At two joints of a robot arm the cable harness crosses from a fixed duct into a turning hub, where it coils round the axis. This part leads it in on that axis and holds its fixed end. Lengths are from its foot.

- Foot: stands in a 56.2 mm round recess in the duct's wall, with three 4.5 mm holes on a 49 mm circle.
- Hub cover: turns round this part on a rubber lip made for a 56 mm diameter, at 43 to 46 mm in one joint and 76 to 79 mm in the other.
- Hub floor: 136 mm away in the closer joint.
- Harness: 15 mm thick. It comes in from the side about 20 mm up, and leaves sideways into its coil at 117 mm, where it must be tied.
- The joints turn by up to 241°. No edge may chafe the cables.
- Two go into each arm, 1,200 a year.

The rubber lip needs a smooth round surface of 56 mm, so I start from thick aluminium tube, turned to that size. One part serves both joints if the round length covers both lips, and it runs to 84 mm.

The 42 mm bore gives the 15 mm harness room to bend. It leaves a 7 mm wall, enough for three M4 threads in the foot with 1.5 mm of metal on each side. A 22 mm hole lets the harness in, 20 mm up.

Past 84 mm the tube is milled away to a tongue about 27 mm wide and 6 mm thick. The harness can then leave sideways, and a cable tie through a 6 mm eye holds it to the tongue. At 124 mm the tongue ends 12 mm short of the nearer hub floor.

Every edge that the harness or its tie can touch is rounded. Plainly cut, the inlet, the tube's mouth at 84 mm and the eye would be square, and the tongue would thin to sharp edges of about 40° along both sides, all of which can chafe the cables. The inlet, the mouth, the eye and the tongue's end have a radius of 1 mm, and the tongue's sides 1.5 mm. The tongue's back stands 0.5 mm in from the tube's surface, so that the rounding of the mouth runs on behind it and doesn't end in a corner. The smooth round surface still reaches 83 mm, 4 mm past the farther lip.

The part in build123d (millimetres):

```python
"""Harness spout."""

import math
from collections import namedtuple
from build123d import *

SHOULDER = (145, 570)  # x and z of the robot's shoulder axis, from the middle of the robot's foot
LEAD = 0.5
PITCH = {3: 0.5, 4: 0.7, 5: 0.8, 6: 1, 8: 1.25, 10: 1.5, 12: 1.75, 16: 2, 20: 2.5}
FINE = {10: 1, 16: 1.5, 20: 1.5}  # fine pitches, not used here
Bolts = namedtuple("Bolts", "way at points m length grip")


def polar(r, angle, centre=(0, 0)):
    return centre[0] + r * math.cos(math.radians(angle)), centre[1] + r * math.sin(math.radians(angle))


def circle_of(d, count, start=0, centre=(0, 0)):
    return [polar(d / 2, start + 360 * k / count, centre) for k in range(count)]


GUIDE_TURN = 243
SPOUT_D, SPOUT_BORE, SPOUT_TUBE, SPOUT_L = 56, 42, 84, 124  # lengths are from its foot
SPOUT_INLET = (22, 20)
SPOUT_EYE = (6, 107)
TONGUE_X = 21.5
TONGUE_D, TONGUE_EDGE = 55, 1.5  # the tongue's back, 0.5 in from the tube's surface, and the radius of its sides
ROUND = 1  # radius of the other edges that the harness or its tie can touch
GUIDE_SEAT = -284
SEAT_WALL = 7
SPOUT_PCD = (SPOUT_D + SPOUT_BORE) / 2
GUIDE_SPOUT_SCREWS = Bolts("-Y", GUIDE_SEAT - SEAT_WALL, circle_of(SPOUT_PCD, 3, GUIDE_TURN + 180, SHOULDER), 4, 16, SEAT_WALL)
AXES = {"X": (Vector(1, 0, 0), Plane.YZ), "Y": (Vector(0, 1, 0), Plane.XZ), "Z": (Vector(0, 0, 1), Plane.XY)}
CUT = Mode.SUBTRACT
Feature = namedtuple("Feature", "kind way at depth size points more")
FEATURES = []  # the machined features of the pieces built so far, in their order


def sense(way):
    return -1 if way[0] == "-" else 1


def point(way, at, u=0, v=0):
    """The point at a height along an axis; u and v lie on the two other axes, in the order x, y, z."""
    along, plane = AXES[way[-1]]
    return along * at + plane.x_dir * u + plane.y_dir * v


def spot(way, at, u=0, v=0):
    """The place there whose z looks that way."""
    along, plane = AXES[way[-1]]
    return Plane(point(way, at, u, v), plane.x_dir, along * sense(way)).location


def outline(corners, r=0):
    """A polygon with rounded corners; a third number is that corner's own radius."""
    if sum(a[0] * b[1] - a[1] * b[0] for a, b in zip(corners, [*corners[1:], corners[0]])) < 0:
        corners = corners[::-1]
    with BuildSketch() as sketch:
        Polygon(*[c[:2] for c in corners], align=None)
        for c in corners:
            if radius := c[2] if len(c) > 2 else r:
                fillet(sketch.vertices().sort_by_distance((*c[:2], 0))[0], radius)
    return sketch.sketch


def discs(d, points=((0, 0),)):
    with BuildSketch() as sketch:
        with Locations(*points):
            Circle(d / 2)
    return sketch.sketch


def prism(axis, sketch, start, end, mode=Mode.ADD, draft=0, edge=0):
    """Extrudes a sketch along an axis; edge rounds the far end."""
    along, plane = AXES[axis[-1]]
    way = along * math.copysign(1, end - start)
    with BuildPart() as block:
        extrude(Pos(along * start) * (plane * sketch), abs(end - start), dir=way, taper=draft)
        if edge:
            fillet(block.faces().sort_by(Axis((0, 0, 0), way))[-1].edges(), edge)
    add(block.part, mode=mode)


def spun(axis, profile, centre=(0, 0), mode=Mode.ADD, lead=0):
    """Revolves a profile of (diameter, height) or (diameter, height, radius); lead chamfers its square outer corners."""
    corners = [(c[0] / 2, *c[1:]) for c in profile]
    flat = [Vector(*c[:2]) for c in corners]
    winding = sum(a.cross(b).Z for a, b in zip(flat, flat[1:] + flat[:1]))
    broken = []
    for k, c in enumerate(corners):
        back, on = flat[k - 1] - flat[k], flat[(k + 1) % len(flat)] - flat[k]
        if lead and len(c) == 2 and c[0] and abs(back.dot(on)) < 1e-6 and on.cross(back).Z * winding > 0 and min(back.length, on.length) > 2.5 * lead:
            broken += [tuple(flat[k] + way.normalized() * lead)[:2] for way in (back, on)]
        else:
            broken.append(c)
    place = spot(axis, 0, *centre)
    revolve(place * (Plane.XZ * outline(broken)), Axis(place.position, AXES[axis][0]), mode=mode)


def tongue_sketch():
    """A slice of a disc with rounded sides. It is drawn toward -x and turned round, which keeps the seam of its back off the eye."""
    x = TONGUE_X + TONGUE_EDGE
    y = math.sqrt((TONGUE_D / 2 - TONGUE_EDGE) ** 2 - x ** 2)
    angle = math.degrees(math.atan2(y, x))
    with BuildSketch() as sketch:
        with BuildLine():
            CenterArc((0, 0), TONGUE_D / 2, 180 - angle, 2 * angle)
            low = CenterArc((-x, -y), TONGUE_EDGE, 180 + angle, 180 - angle)
            high = CenterArc((-x, y), TONGUE_EDGE, 0, 180 - angle)
            Line(low @ 1, high @ 0)
        make_face()
    return Rot(0, 0, 180) * sketch.sketch


def drilled(way, at, points, d, depth, kind="drill", **more):
    """Holes: "drill" through unless blind, "flat" with a flat floor, "ream" to H7."""
    FEATURES.append(Feature(kind, way, at, depth, d, points, more))
    prism(way, discs(d, points), at, at - sense(way) * depth, CUT)


def core_drill(m, pitch):
    return round(m - pitch + 0.01, 1)


def threaded(way, at, points, m, depth, through=False, fine=False):
    """Tapped holes; a blind one is drilled two pitches deeper."""
    pitch = (FINE if fine else PITCH)[m]
    FEATURES.append(Feature("tap", way, at, depth, m, points, {"through": through, "pitch": pitch}))
    prism(way, discs(m, points), at, at - sense(way) * depth, CUT)
    if not through:
        prism(way, discs(core_drill(m, pitch), points), at, at - sense(way) * (depth + 2 * pitch), CUT)


def harness_spout_tube():
    """The round length with its rounded mouth, turned so that its seam lies opposite the inlet."""
    return Rot(0, 0, 180) * turned([(SPOUT_BORE, 0), (SPOUT_D, 0), (SPOUT_D, SPOUT_TUBE, ROUND), (SPOUT_BORE, SPOUT_TUBE, ROUND)], LEAD)


def turned(profile, lead=0):
    with BuildPart() as piece:
        spun("Z", profile, lead=lead)
    return piece.part


with BuildPart() as spout:
    add(harness_spout_tube())
    # The tongue is what the mill leaves of the tube past its mouth; it is drawn from inside the wall.
    FEATURES.append(Feature("face", "+Z", SPOUT_L, SPOUT_L - SPOUT_TUBE, 0, [(-SPOUT_D / 2 - 1, -SPOUT_D / 2 - 1), (TONGUE_X, SPOUT_D / 2 + 1)], {}))
    prism("Z", tongue_sketch(), SPOUT_TUBE - 2, SPOUT_L, edge=ROUND)
    for d, z in (SPOUT_INLET, SPOUT_EYE):
        drilled("+X", SPOUT_D / 2 + 1, [(0, z)], d, 12)
        wall = spout.faces().sort_by_distance((SPOUT_D / 2 - 4, 0, z + d / 2))[0]
        fillet(wall.edges().filter_by(GeomType.LINE, reverse=True), ROUND)  # both rims of the hole
    threaded("-Z", 0, circle_of(SPOUT_PCD, 3, 180), GUIDE_SPOUT_SCREWS.m, 11)

result = spout.part
```
